Children bolt flat strips and blocks into models. This is the smallest block, and two of them make a windmill's foot.

- Bolts: 12.5 mm, to pass through from any side. The longest is 88 mm and must hold two blocks, a 6 mm strip and a 12 mm nut.
- Strips: 32 mm wide with 13 mm holes, the last one 16 mm from the end.
- The bench's vise opens 40 mm and should take the block.
- The windmill stands on the two blocks with the strip clamped upright between them.
- EN 71: a loose wooden block should not fit the small-parts cylinder, 31.7 mm across.

40,000 a year.

Three limits squeeze the size. The small-parts cylinder asks for at least 24 mm: a square of that size is 32 mm across its rounded corners. The long bolt, less nut and strip, leaves 70 mm for two blocks, so 35 each. The vise allows 40. I take 34 mm, which is also just wider than a strip: below the bolt's axis the block reaches 17 mm and the strip 16 mm, so the windmill stands on its blocks.

A 13 mm hole runs through the middle along all three axes, so a bolt enters from any face with 0.5 mm of play. Between hole and face 10.5 mm of wood remains, enough for beech to stand being clamped and dropped.

It is sawn from square beech strip whose four long edges are already rounded to R2, then drilled in a jig, tumbled and varnished. Tumbling breaks the sawn edges. These stay nearly square, which helps the windmill: standing on a sawn end, the block uses its full 34 mm as a foot.

CAD program (CadQuery, mm):

```python
"""Cube."""

import cadquery as cq

EDGE_R = 2
PLAY_HOLE = 13
CUBE = 34

result = (
    cq.Workplane("XY")
    .box(CUBE, CUBE, CUBE)
    .edges("|X")
    .fillet(EDGE_R)
    .faces(">X")
    .workplane(centerOption="CenterOfBoundBox")
    .hole(PLAY_HOLE)
    .faces(">Z")
    .workplane(centerOption="CenterOfBoundBox")
    .hole(PLAY_HOLE)
    .faces(">Y")
    .workplane(centerOption="CenterOfBoundBox")
    .hole(PLAY_HOLE)
)
```
